At a quadcopter's tail one piece holds the power plug, the balance plug and two aerials. Positions are from the aircraft's centre and the base plate's top face.

- Two knurled posts, 3.6 mm across and 8 mm high, 6.2 mm to each side at 28.3 mm aft.
- The base plate (2 mm thick, below the datum) and the deck (8 to 9.5 mm up) both end 31 mm aft.
- XT30 male plug: 5.2 x 10.2 x 9.5 mm, upright, with a 0.4 mm groove in each side, 2 mm wide from 1.2 mm behind its front end, and two leads forward, 5 mm apart and 2.7 mm across their heat-shrink. Allow 30 N by hand, in and out.
- Balance plug: 4 x 7.5 x 9.8 mm, pushed in from behind.
- The battery's underside is 10.7 mm up and it ends 44 mm aft. The mating XT30 must be free for fingers.
- Two aerial tubes, 2.2 mm across, pointing aft and apart, their active lengths at least 8 mm from the battery. These start 21 mm from the front end on the video aerial and 8 mm on the receiver's.
- Propellers turn 10 mm up, beyond 12.3 mm from the centreline.
- Outdoors, with crashes. 5,000 a year.

Everything here is gripped, so a soft material does the work of clips: TPU, moulded with a slide for the two plug openings.

The XT30 sits in a closed sleeve that squeezes it by 0.1 mm a side, with a barb in each groove against pulling. The sleeve ends 40 mm aft and the plug 43 mm, so all but the first millimetre of the mating half's grip stands out beyond the battery. Pushing a plug in with 30 N drives the piece forward. The holder's front wall stands 0.1 to 0.2 mm behind both plate ends and is tall enough to bear on both, which spares the posts.

The leads pass through holes in that wall. This holds the plug well, but the leads' far ends can be soldered only once they are through.

Columns with 3.4 mm bores grip the posts. The balance plug has its own pocket beside the sleeve. A wing 4 mm high on the left carries the aerials in 2.0 mm seats, splayed 16 and 38 degrees from straight aft. That keeps their active lengths about 10 mm from the battery and well below the propellers.

The part in CadQuery (millimetres):

```python
"""Rear support. The origin is at the aircraft's centre, 4 mm below the base plate's top face; +y is aft, +x left and +z up."""

from math import atan2, degrees, hypot
import cadquery as cq

PLATE_Z, PLATE_T = 2.0, 2.0
PLATE_TOP = PLATE_Z + PLATE_T
TAIL_END = (8.7, 31, 2.5)
POST_D = 3.6
POST_H = 8
POST_BORE = POST_D - 0.2  # the soft columns grip the knurl, and hold each post while its screws are turned
REAR_POST = (6.2, 28.3)
POSTS = [(side * REAR_POST[0], REAR_POST[1]) for side in (-1, 1)]
XT30_W = 5.2
XT30_H = 10.2
XT30_PITCH = 5
XT30_X, XT30_Y, XT30_Z = 1.2, 33.5, 8
XT30_GROOVE_Y, XT30_GROOVE_W, XT30_GROOVE_DEEP = 1.2, 2, 0.4
XT30_PLACE = cq.Plane(origin=(XT30_X, XT30_Y, XT30_Z), xDir=(1, 0, 0), normal=(0, -1, 0))
SHRINK_D = 2.7
COLUMN_D, SUPPORT_DRAFT, SUPPORT_WALL, SUPPORT_FLOOR, SUPPORT_R, WEB_WIDTHS = 5, 0.6, 1.2, 1, 0.8, (2.4, 4.2)
HOLDER_FROM, SLEEVE_TO, POCKET_TO = TAIL_END[1] + 0.1, 40, 37  # it bears on the ends of plate and deck when a plug is pushed in
SLEEVE_SQUEEZE, POCKET_SQUEEZE, POCKET_LEAD_IN = 0.1, 0.15, 0.5  # the squeezes a side, and half the lead-in's length
BALANCE_PLUG = (4, 7.5, 9.8)
BALANCE_X, BALANCE_Y = XT30_X + XT30_W / 2 + SUPPORT_WALL + BALANCE_PLUG[0] / 2, HOLDER_FROM + SUPPORT_WALL
WING_EDGE = [(REAR_POST[0], 26.4, 0), (11.6, 24.8, 1), (14.2, 23, 0.8), (18.2, 28.2, 0.8), (12.6, 31.6, 1), (REAR_POST[0], 31.6, 0)]
WING_H, STRAP_W = 4, 2
STEM_BORE = 2
STEM_TAIL = 4
AERIAL_Z = PLATE_TOP + WING_H / 2
AERIAL_SEATS = [(10.7, 28, 16), (14.6, 26.8, 38)]  # video, receiver: x, y, degrees from straight aft


def rounded_outline(corners):
    """A sketch through corners (x, y, radius)."""
    points = [c[:2] for c in corners]
    sketch = cq.Sketch().polygon(points + points[:1])
    for x, y, radius in corners:
        if radius:
            sketch = sketch.reset().vertices(cq.selectors.NearestToPointSelector((x, y, 0))).fillet(radius)
    return sketch.reset()


def both_sides(half):
    """The corners of one side, and then their mirror images in x."""
    return half + [(-c[0], *c[1:]) for c in reversed(half)]


def xt30_section(inset=0):
    """The XT30's outline; its bevelled end keeps it from going in the wrong way round."""
    x, y = XT30_W / 2 - inset, XT30_H / 2 - inset
    return rounded_outline(both_sides([(x - 1.2, -y, 0), (x, 1.2 - y, 0), (x, y, 0.3)]))


def plug_rooms():
    """The sleeve for the XT30, with a barb in each of its grooves and a hole for each lead, and the pocket for the balance plug; open to the rear."""
    side = XT30_W / 2 - SLEEVE_SQUEEZE
    crest, groove = XT30_W / 2 - XT30_GROOVE_DEEP, XT30_Y + XT30_GROOVE_Y
    width, _, height = BALANCE_PLUG
    sleeve = cq.Workplane(XT30_PLACE).placeSketch(xt30_section(SLEEVE_SQUEEZE)).extrude(XT30_Y - SLEEVE_TO)
    for way in (-1, 1):
        barb = (
            cq.Workplane("XY", origin=(XT30_X, groove, XT30_Z))
            .polyline([(way * side, 0), (way * crest, 0), (way * crest, XT30_GROOVE_W / 2), (way * side, XT30_GROOVE_W)])
            .close()
            .extrude(XT30_H / 2, both=True)
        )
        sleeve = sleeve.cut(barb)
    leads = (
        cq.Workplane(XT30_PLACE)
        .rarray(1, XT30_PITCH, 1, 2)
        .circle(SHRINK_D / 2 + 0.1)
        .extrude(XT30_Y - HOLDER_FROM + SUPPORT_WALL)
    )
    tight, mouth = width / 2 - POCKET_SQUEEZE, POCKET_TO - 2 * POCKET_LEAD_IN
    pocket = (
        cq.Workplane("XY", origin=(BALANCE_X, 0, XT30_Z))
        .polyline(both_sides([(tight, BALANCE_Y), (tight, mouth), (width / 2 + POCKET_SQUEEZE, POCKET_TO)]))
        .close()
        .extrude(height / 2 + 0.1, both=True)
    )
    return sleeve.union(leads).union(pocket)


def aerial_seat(strap):
    """The room of an aerial's stem along y: it lies on two saddles, open above, and under the strap between them, open below."""
    r, way = STEM_BORE / 2, -1 if strap else 1
    seat = (
        cq.Workplane("XZ")
        .moveTo(-r, 0)
        .threePointArc((0, -way * r), (r, 0))
        .lineTo(r, way * WING_H)
        .lineTo(-r, way * WING_H)
        .close()
        .extrude(STRAP_W / 2 if strap else STEM_TAIL, both=True)
    )
    if not strap:
        seat = seat.cut(cq.Workplane("XY").box(2 * WING_H, STRAP_W, 2 * WING_H))
    return seat


right, between, left = XT30_X - XT30_W / 2 - SUPPORT_WALL, BALANCE_X - BALANCE_PLUG[0] / 2 - POCKET_SQUEEZE, BALANCE_X + BALANCE_PLUG[0] / 2 + SUPPORT_WALL
holder = rounded_outline([(right, HOLDER_FROM, SUPPORT_R), (left, HOLDER_FROM, SUPPORT_R), (left, POCKET_TO, 0), (between, POCKET_TO, 0), (between, SLEEVE_TO, 0), (right, SLEEVE_TO, 0)])
plate_top = cq.Workplane("XY", origin=(0, 0, PLATE_TOP))

support = plate_top.placeSketch(holder).extrude(XT30_Z + XT30_H / 2 + SUPPORT_FLOOR - PLATE_TOP, taper=SUPPORT_DRAFT)
support = support.union(plate_top.placeSketch(holder).extrude(XT30_Z - XT30_H / 2 - SUPPORT_FLOOR - PLATE_TOP))

# a web from each column
for (px, py), x, width in zip(POSTS, (right + SUPPORT_WALL + 0.1, REAR_POST[0]), WEB_WIDTHS):
    dx, dy = x - px, BALANCE_Y - py
    web = (
        plate_top.pushPoints([(px + dx / 2, py + dy / 2)])
        .slot2D(hypot(dx, dy) + width, width, degrees(atan2(dy, dx)))
        .extrude(POST_H, taper=SUPPORT_DRAFT)
    )
    support = support.union(web)

support = support.union(plate_top.placeSketch(rounded_outline(WING_EDGE)).extrude(WING_H, taper=SUPPORT_DRAFT))

for x, y in POSTS:
    foot = cq.Workplane("XY", origin=(x, y, PLATE_TOP + POST_H))
    column = foot.circle(COLUMN_D / 2).extrude(-POST_H, taper=-SUPPORT_DRAFT)
    support = support.union(column)
support = support.cut(plate_top.pushPoints(POSTS).circle(POST_BORE / 2).extrude(POST_H))

support = support.cut(plug_rooms())
for x, y, splay in AERIAL_SEATS:
    for strap in (False, True):
        support = support.cut(aerial_seat(strap).rotate((0, 0, 0), (0, 0, 1), -splay).translate((x, y, AERIAL_Z)))

result = support
```
